The cables of a robot arm rise through the hollow drive of its base axis. They need a fixed guard between them and the turning parts, which also keeps gear grease away from them.

Heights are from the underside of the gear case, on the axis. The case floor has a 43 mm bore, 12 mm long. Above it a gear with a 45 mm bore and a hollow shaft with a 46 mm bore turn at up to 2,670 rpm. A lip seal for a 42 mm shaft sits from 105 to 112 mm and turns with the arm at up to 200°/s.

The cable bundle is about 33 mm wide and 15 mm high, and is drawn in from below. The guard carries no load beyond the cables' rubbing. 300 a year.

The seal fixes the outside at 42 mm, which leaves 1.5 mm to the gear and 2 mm to the hollow shaft. A 2.5 mm wall then gives a 37 mm bore, wide enough for the 33 x 15 mm bundle, which measures at most 36.2 mm from corner to corner.

It's turned from 6061-T6 tube. The lower end has a seat 0.04 mm under the 43 mm bore, for retaining compound, and a 47 mm head with a short cone above it, which stops on the bore's edge and sets the height. No screws are needed in a place where they could come loose into the gears.

The sleeve is 118 mm long above the head. It keeps its full 42 mm up to 114 mm, 2 mm past the seal, and tapers from there. The bore's edges are broken at both ends where cables are pulled across them.

The taper leads the lip on as the sleeve is pushed up through the seal. A 42 mm seal wants a lead-in from about 38.5 mm. With a shallow chamfer that ends at 41.4 mm, the lip could fold and let grease through. So the last 4 mm narrow to 38.5 mm. A 38 mm bore would leave only 0.25 mm of wall at the tip; the 37 mm bore leaves 0.75 mm. The corner at the foot of the taper is polished round, so that it doesn't cut the lip.

Bare aluminium would wear under the lip, so the sleeve is hard anodised 25 µm.

The model, in CadQuery:

```python
"""J1 sleeve."""

import cadquery as cq

LEAD = 0.5  # chamfers on the head's rim, and the cone above the head
SLIP = 0.04  # a pilot or a bonded sleeve is this much under its bore
TAPER, TAPER_L = 1.75, 4  # leads a seal's lip on: how much it takes off the radius, and its length; its foot is polished round
SEALS = {"J1": (42, 55, 7), "J1 motor": (19, 35, 7), "J3": (115, 145, 12), "J4": (75, 90, 8), "J6": (64, 80, 8), "Tube": (14, 22, 5)}
CASE_Z = 158
CASE_FLOOR = 12
J1_SLEEVE_SEAT, J1_SLEEVE_TOP = 43, 276


def turned(profile):
    """A solid of revolution about Z from (radius, z) points."""
    return cq.Workplane("XZ").polyline(profile).close().revolve(360, (0, 0), (0, 1))


def sleeve_profile(d, bore, seat, seat_l, length):
    """A cable sleeve with a head under z = 0 and a bonded seat above it. The cone between them stops on the bore's edge."""
    r, inside, fit, head = d / 2, bore / 2, (seat - SLIP) / 2, seat / 2 + 2
    return [(inside + 1, -3), (head - LEAD, -3), (head, LEAD - 3), (head, -LEAD), (fit + LEAD, -LEAD), (fit, 0), (fit, seat_l - 1), (r, seat_l),
            (r, length - TAPER_L), (r - TAPER, length), (inside + 0.3, length), (inside, length - 0.3), (inside, -2)]


J1_SLEEVE_PROFILE = sleeve_profile(SEALS["J1"][0], 37, J1_SLEEVE_SEAT, CASE_FLOOR, J1_SLEEVE_TOP - CASE_Z)

result = turned(J1_SLEEVE_PROFILE)
```
